- Two columns carry the crossbeam of a cutting head's portal, one at the front and one at the rear. They should be interchangeable.
- Datum: the middle of the lower end; x toward the crossbeam, y across the machine, z up.
- Below: a foot plate 240 x 156 mm, welded on.
- The crossbeam, 250 mm high, is welded to the +x side, its top at z 1,045.
- Its saddle thrusts along y with up to 2,160 N, 920 mm up, shared by both columns. Sway should stay under 0.05 mm.
- A bulkhead on the +x side has M6 screws at y 0, z 75 and 735.
- Housing ties have M6 screws at x 0 and 36, z 144 and 763, on the outward side, 70 mm from the middle.
- The portal is lifted by crane.
- 400 a year.

Stiffness across the machine sets the section. Hollow section 140 x 140 x 8 has I = 11.5 million mm⁴. With the crossbeam keeping the top upright, half the thrust sways it FL³/12EI = 1,080 x 920³ / (12 x 210,000 x 11.5 million) = 0.03 mm.

It is a sawn length of S235, 1,045 mm long, so its top is flush with the crossbeam's.

- The M6 threads for the ties are in both y sides, though each column uses only one. That makes front and rear columns the same part. The 8 mm wall takes the threads without inserts.
- Two more M6 threads hold the bulkhead.
- A 30 mm hole runs through both y sides, 80 mm below the top. A bar through it lifts the portal, and it is clear of the crossbeam's weld.

The part in CadQuery (millimetres):

```python
"""Column."""

import cadquery as cq


def both(half, middle=0):
    return (middle - half, middle + half)


BED_TOP = 865
PAD_T = 20
PAD_TOP = BED_TOP + PAD_T
COLUMN, COLUMN_X, COLUMN_FOOT = (140, 140, 8), -250, (240, 156, 20)
COLUMN_Z, PORTAL_TOP = PAD_TOP + COLUMN_FOOT[2], 1950
SLING_D, SLING_Z = 30, PORTAL_TOP - COLUMN_Z - 80
SCREW_D = 6
BULKHEAD_HOLES = [(0, z - COLUMN_Z) for z in both(330, 1310)]
TIE_Z, TIE_X = (232, 1021, 1640), (-268, -196)  # where the housing is tied to legs and columns
TIE_HOLES = [(x - COLUMN_X, z + 28 - COLUMN_Z) for x in both(18, sum(TIE_X) / 2) for z in TIE_Z[1:]]


def rounded_bar(width, height, radius, length):
    return cq.Workplane("XY").rect(width, height).extrude(length).edges("|Z").fillet(radius)


def hollow_section(width, height, wall, length):
    outside = rounded_bar(width, height, 2 * wall, length)
    return outside.cut(rounded_bar(width - 2 * wall, height - 2 * wall, wall, length))


column = hollow_section(*COLUMN, PORTAL_TOP - COLUMN_Z)

# tapped holes for the ribs and stays, through the front and back walls
column = column.cut(
    cq.Workplane("XZ").pushPoints(TIE_HOLES).circle(SCREW_D / 2).extrude(COLUMN[1], both=True)
)

# tapped holes for the bulkhead, in the right wall only
column = column.cut(
    cq.Workplane("YZ", origin=(COLUMN[0] / 2, 0, 0))
    .pushPoints(BULKHEAD_HOLES)
    .circle(SCREW_D / 2)
    .extrude(-2 * COLUMN[2])
)

# for a lifting bar
column = column.cut(
    cq.Workplane("XZ").center(0, SLING_Z).circle(SLING_D / 2).extrude(COLUMN[1], both=True)
)

result = column
```
